- Carrying handle for a bench-top water chiller that weighs up to 10 kg empty and is lifted with one bare hand.
- It must take three times the weight with about 0.5 kg of coolant inside: 3 × 10.5 × 9.81 = 309 N, taken as 320 N, pulling up at the middle of the grip.
- It stands on the flat case top, 1.5 mm aluminium sheet. Datum: the middle of the handle's place on that sheet.
- Two 5.8 mm holes lie 59 mm to the left and right of the datum. M5 screws come up through them and reach 7.5 mm above the sheet.
- Room: 87 mm upwards, 100 mm to each side, 72 mm forwards. A filler cap begins 53 mm behind.
- Indoors, up to 40 °C, with occasional drips of water or glycol.
- 1,500 a year.

The handle must take 320 N and is lifted with a bare hand, so the grip has to be both stiff and rounded. A folded metal strap would press its edges into the fingers.

- **Process and material:** injection moulded in 30% glass-filled nylon. The mould parts along the handle's middle, and one slide from below cores legs and bar.
- **Opening:** about 90 mm between the legs and 31 mm under the bar, for four fingers. Outer edges are rounded to 3 mm.
- **Bar:** about 23 mm wide and 10 mm high, with two grooves below. They leave a 3 mm top and three ribs, so no thick lump sinks as it cools. At most 320 × 118 / 4 = 9,440 N·mm acts on about 155 mm³, or 61 MPa, roughly half the strength of damp material. The fingers bear on the grooves' lower edges, which would press in much as the strap's if left sharp, so they are rounded to 1 mm. The rounding runs out in the corners, where the bar curves steeply down into the legs and bears little.
- **Feet:** hollow legs, each with a 12 mm wide boss. Its hole, 8 mm deep, is for a hot-set M5 insert, since screws cut straight into plastic would hold less. Common M5 inserts need a 6.4 mm hole, with about 2.6 mm of plastic round them. The boss leaves 2.8 mm, where a 10 mm one would leave 1.8 mm. The leg's outside slopes in towards the hole's upper end and leaves 3 mm there; set 1.5 mm further in, it would leave only 1.6 mm. Above the insert a tapered hole cores the boss.

CAD program (build123d, mm):

```python
"""Handle."""

from build123d import *

ON = (Align.CENTER, Align.CENTER, Align.MIN)
CUT = Mode.SUBTRACT
DRAFT = 1
HANDLE_H = 41
HANDLE_FOOT = (26, 135)
HANDLE_CROWN = (22, 115)
HANDLE_GAP = 91
HANDLE_BAR = 10
HANDLE_SCREW_Y = 59

foot, crown, gap, under = HANDLE_FOOT[1] / 2, HANDLE_CROWN[1] / 2, HANDLE_GAP / 2, HANDLE_H - HANDLE_BAR
with BuildPart() as core:  # one leg's pocket and insert hole, and one groove under the bar
    for z, w, y0, y1 in ((0, 20, gap + 2, foot - 3), (under - 1, 17, gap + 2.6, crown), (under + 5, 16, gap + 2.8, crown - 4)):
        with BuildSketch(Plane((0, (y0 + y1) / 2, z))):
            Rectangle(w, y1 - y0)
    loft(ruled=True)
    with BuildSketch(Plane((0, HANDLE_SCREW_Y + 10, 0))):
        SlotCenterToCenter(20, 12, 90)
    extrude(amount=HANDLE_H, taper=-0.6, mode=CUT)
    with Locations((0, HANDLE_SCREW_Y)):
        Cylinder(3.2, 8, align=ON)  # for a hot-set M5 insert
    for z, y, r in ((8, HANDLE_SCREW_Y, 2.8), (under - 3, HANDLE_SCREW_Y - 1.7, 0.8)):
        with BuildSketch(Plane((0, y, z))):
            Circle(r)
    loft()
    with BuildSketch(Plane((4.8, 0, under - 5))):
        RectangleRounded(7, HANDLE_GAP - 1.4, 1.5)
    extrude(amount=HANDLE_BAR + 2, taper=2)
    with BuildSketch(Plane.XZ) as mouth:  # rounds the groove's lower edges for the fingers
        with Locations((4.8, under)):
            Rectangle(8.5, 2)
        with Locations((0.55, under + 0.97), (9.05, under + 1.15)):
            Circle(1, mode=CUT)
    extrude(amount=gap - 7, both=True)
    for s in (-1, 1):  # the rounding runs out in the bar's corners, so that the slide still draws
        end = s * (gap - 7)
        revolve(Pos(0, end, 0) * mouth.sketch, Axis((0, end, under - 5), (-s, 0, 0)), 60)
with BuildPart() as handle:
    with BuildSketch(Plane.YZ) as arch:
        Polygon((-foot, -1), (-gap, -1), (0.5 - gap, under), (gap - 0.5, under), (gap, -1), (foot, -1), (crown, HANDLE_H), (-crown, HANDLE_H), align=None)
        fillet(arch.vertices().group_by(Axis.Y)[1], 5)
        fillet(arch.vertices().group_by(Axis.Y)[-1], 13)
    extrude(amount=HANDLE_FOOT[0], both=True, taper=DRAFT)
    with BuildSketch(Plane.XZ):
        Polygon(*((s * w / 2, z) for s, w, z in ((-1, HANDLE_FOOT[0], 0), (1, HANDLE_FOOT[0], 0), (1, HANDLE_CROWN[0], HANDLE_H + 1), (-1, HANDLE_CROWN[0], HANDLE_H + 1))), align=None)
    extrude(amount=2 * foot, both=True, mode=Mode.INTERSECT)
    fillet(handle.edges().filter_by(lambda e: abs(e.center().X) > 1 and e.center().Z > 1), 3)
    Box(foot, 2 * foot - 1.4, 3 * HANDLE_H, mode=Mode.INTERSECT)  # lands for the gate
    with PolarLocations(0, 2):
        add(core.part, mode=CUT)

result = handle.part
```
